Protects a servo's lead where it leaves the case, and keeps a tug off the solder joints. 30,000 a year.

- Datum: the lead's centre, in the inner face of the end wall.
- The lead is three joined wires side by side, each 1.1 mm, 3.3 mm wide in all.
- The wall is 0.95 mm thick. Its slot is 4.8 mm wide and 2.4 mm high, centred on the lead, and split by the case's seam, so the grommet is laid in before the case closes.
- Inside, a pocket is 7.4 mm wide. Its floor lies 1.4 mm below the lead's centre, and a circuit board 2.1 mm above it; the board has play and can drop by 0.2 mm.
- Outside, it may reach 7 mm from the datum.
- Damp air, 0 to 40 °C; the lead is bent often. No water rating.

The wires need a soft part that the case can squeeze, so I use a thermoplastic elastomer, which runs in an ordinary moulding press. The neck is 5.2 × 2.8 mm, 0.4 mm larger than the slot each way. Closing the case presses the rubber round the wires by 21 to 24%, and this grip takes the tug with no clamp or knot. The holding force has to be tested.

The inner flange is 7 mm wide and 0.9 mm thick, so it holds the grommet behind the 4.8 mm slot. It rests on the pocket's floor, 0.2 mm under the board. A board that drops by its full play just touches the soft rubber, which does no harm. The outer flange, 7.8 × 5.4 mm, covers the slot's edges.

From there a nose tapers from 5.4 × 3.0 to 4.6 × 2.3 mm and ends 6.2 mm from the datum. It lets the lead bend gradually instead of over the edge of the wall. A slide in the mould forms the wires' passage.

The model, in FreeCAD:

```python
"""Grommet. TPE; the origin lies on the lead, in the inner face of the wall."""

from math import cos, radians, sin, sqrt, tan

import FreeCAD as App
import Part
from FreeCAD import Vector

LENGTH = 40.5
LOWER_SEAM = 5.5
UPPER_SEAM = 27
DRAFT = 0.5  # the side walls lean in from the upper seam
RIM = 0.95
EDGE_R = 0.25
SEAM_INSET = (UPPER_SEAM - LOWER_SEAM) * tan(radians(DRAFT))
LOW_L = LENGTH - 2 * SEAM_INSET
BAY_L = LOW_L - 2 * RIM
LEDGE = 3.2
LEAD_Z, WIRE_D = 4.6, 1.1
NECK_W = 5.2
NECK_H = 2 * (LEAD_Z - LEDGE)
INNER_FLANGE_W, INNER_FLANGE_H, INNER_FLANGE_T = 7, 3.3, 0.9
FLANGE_W, FLANGE_H, FLANGE_R, FLANGE_Y = 7.8, 5.4, 1.4, (20.4, 21.5)
NOSE_ROOT, NOSE_TIP, NOSE_END = (5.4, 3), (4.6, 2.3), 25.3


def ribbon(y):
    """The section of the three joined wires."""
    r = WIRE_D / 2 + 0.005
    h = 0.7 * WIRE_D / 2
    dx = sqrt(r**2 - h**2)  # from a wire's centre to where the web meets it
    inner, outer, end = dx, WIRE_D - dx, WIRE_D + r

    def line(a, b):
        return Part.LineSegment(Vector(a[0], y, a[1]), Vector(b[0], y, b[1])).toShape()

    def arc(a, b, c):
        return Part.Arc(*[Vector(x, y, z) for x, z in (a, b, c)]).toShape()

    return Part.Face(Part.Wire([
        arc((-inner, h), (0, r), (inner, h)),
        line((inner, h), (outer, h)),
        arc((outer, h), (end, 0), (outer, -h)),
        line((outer, -h), (inner, -h)),
        arc((inner, -h), (0, -r), (-inner, -h)),
        line((-inner, -h), (-outer, -h)),
        arc((-outer, -h), (-end, 0), (-outer, h)),
        line((-outer, h), (-inner, h)),
    ]))


def rounded_rectangle(y, width, height, radius):
    """A wire across the y axis, centred on it."""
    x, z = width / 2 - radius, height / 2 - radius
    corners = []
    for cx, cz, start in ((x, z, 0), (-x, z, 90), (-x, -z, 180), (x, -z, 270)):
        angles = [radians(start + a) for a in (0, 45, 90)]
        corners.append([Vector(cx + radius * cos(a), y, cz + radius * sin(a)) for a in angles])
    edges = []
    for i, points in enumerate(corners):
        edges.append(Part.Arc(*points).toShape())
        edges.append(Part.LineSegment(points[2], corners[(i + 1) % 4][0]).toShape())
    return Part.Wire(edges)


flange_start, flange_end = [y - BAY_L / 2 for y in FLANGE_Y]
nose_end = NOSE_END - BAY_L / 2

# Inner flange
inner_flange = Part.makeBox(
    INNER_FLANGE_W, INNER_FLANGE_T, INNER_FLANGE_H,
    Vector(-INNER_FLANGE_W / 2, -INNER_FLANGE_T, -NECK_H / 2),
)

# Neck, outer flange and tapered nose
neck = Part.makeBox(NECK_W, flange_start, NECK_H, Vector(-NECK_W / 2, 0, -NECK_H / 2))

flange = Part.Face(rounded_rectangle(flange_start, FLANGE_W, FLANGE_H, FLANGE_R))
flange = flange.extrude(Vector(0, flange_end - flange_start, 0))
rims = [e for e in flange.Edges
        if min(abs(e.CenterOfMass.y - flange_start), abs(e.CenterOfMass.y - flange_end)) < 1e-4]
flange = flange.makeFillet(EDGE_R, rims)

sections = [rounded_rectangle(y, width, height, 0.4 * height)
            for y, (width, height) in ((flange_end, NOSE_ROOT), (nose_end, NOSE_TIP))]
nose = Part.makeLoft(sections, True, True)
nose = nose.makeFillet(EDGE_R, [e for e in nose.Edges if abs(e.CenterOfMass.y - nose_end) < 1e-4])

grommet = inner_flange.multiFuse([neck, flange, nose]).removeSplitter()

# Passage of the three wires; it grips them once the case squeezes the neck
passage = ribbon(nose_end).extrude(Vector(0, -INNER_FLANGE_T - nose_end, 0))

result = grommet.cut(passage)
Part.show(result)
```
